This hood covers the wafer sensor on top of a cassette lift's frame. Sizes in mm: x from the centre, y back from the frame's front, z up from its top.
- Posts: 8 in diameter, tops at z = 26, at (±75.5, 25.5), each with an M3 thread.
- Underneath: the sensor and its holder, up to z = 24.5 and from y = 3.2 to 45.5.
- Beam: 4.5 wide, at z = 16. It runs backward, 15° to the right, through (−33.7, 49.5).
- Wires come up round the frame's right end, as far out as x = 115. A long screwdriver must also reach in from that end.
- Behind, a turning bar sweeps to y = 51.8. Above, two rods pass at z = 50.
- Lowered wrongly, those rods press on the rear top edge at x = ±76.5, 100 N each.
- 300 a year, with no money for dies; cleanroom air.

A standard 2 × 1 × 1/8 in channel (50.8 × 25.4 × 3.2 mm) in 6061-T6 already has the shape of this cover. It only needs sawing to length and three holes, so there is no bending and no die.

The two post holes sit 26.5 mm behind the front face, so the hood stands out 1 mm in front of the frame. With the holes at 25.5 mm, near the channel's middle, the front wall would touch the sensor's holder, and the 3.4 mm screw holes let the hood shift 0.2 mm more. The rear face would stay only 1 mm short of the turning bar. At 26.5 mm the channel clears the holder by 1 mm, the sensor's rear end by 1.1 mm and the turning bar by 2 mm. The top lies at z = 29.2, 21 mm under the rods. The lower edges end 3.8 mm above the frame, so the hood rests on its posts alone.

At 259 mm long it reaches x = 129.5 and covers the wires where they come round the frame. Both ends stay open, which lets the screwdriver in.

The beam leaves through a 10 mm hole. Seen at 15° through a 3.2 mm wall, that is still 8.8 mm wide, or about 2 mm to spare on each side of the beam.

Along the hood, the rods would land within 1 mm of the posts, so the channel hardly bends along its length. But they press 24.3 mm behind the posts and try to tip the hood backward. Even if only a strip as wide as a post bent, its stress at the post's edge would be 100 × 20.3 / (8 × 3.2² / 6) = 149 MPa, against a yield of at least 240 MPa. Each post's screw is pulled with about 100 × 20.3 / 4 = 510 N, and a stainless M3 bears over 1000 N. So the hood holds.

CAD program (OpenSCAD, mm):

```openscad
// Hood. x and y count from the frame, but z = 0 is the hood's top face, 29.2 above the frame's top.

$fn = 96;

eps = 0.01;
SIDES = [-1, 1];
CLEAR_3 = 3.4;
BASE_Z = 236;
UPRIGHT_D = 51;
FRAME_H = 254;
FRAME_TOP = BASE_Z + FRAME_H;
HOOD_L = 259;
HOOD_H = 25.4;
HOOD_T = 3.2;
HOOD_D = 50.8;
// In front of the frame, so that the front wall clears the sensor's holder; the post holes are 26.5 behind this face
HOOD_FRONT = -1;
HOOD_BACK = HOOD_FRONT + HOOD_D;
HOOD_POST_L = 26;
HOOD_POSTS = [for (s = SIDES) [s * 75.5, UPRIGHT_D / 2]];
HOOD_TOP = FRAME_TOP + HOOD_POST_L + HOOD_T;
MAP_HEAD_AT = [-40, 10.5];
MAP_HEAD_AIM = -15;
// The beam: how far to the side of MAP_HEAD_AT, and how high over the frame's top
BEAM_X = -4;
BEAM_H = 16;
BEAM_HOLE_D = 10;
BEAM_HOLE_X = MAP_HEAD_AT[0] + BEAM_X / cos(MAP_HEAD_AIM)
    - (HOOD_BACK - HOOD_T / 2 - MAP_HEAD_AT[1]) * tan(MAP_HEAD_AIM);

// A hole down from the origin, open at both ends.
module drilled(diameter, depth) {
    translate([0, 0, -depth - eps])
        cylinder(d = diameter, h = depth + 2 * eps);
}

module hood() {
    difference() {
        translate([-HOOD_L / 2, HOOD_FRONT, -HOOD_H])
            cube([HOOD_L, HOOD_D, HOOD_H]);
        translate([-HOOD_L / 2 - eps, HOOD_FRONT + HOOD_T, -HOOD_T - HOOD_H])
            cube([HOOD_L + 2 * eps, HOOD_D - 2 * HOOD_T, HOOD_H]);

        for (p = HOOD_POSTS)
            translate([p[0], p[1], 0])
                drilled(CLEAR_3, HOOD_T);

        translate([BEAM_HOLE_X, HOOD_BACK, FRAME_TOP + BEAM_H - HOOD_TOP])
            rotate([-90, 0, 0])
                drilled(BEAM_HOLE_D, HOOD_T);
    }
}

hood();
```
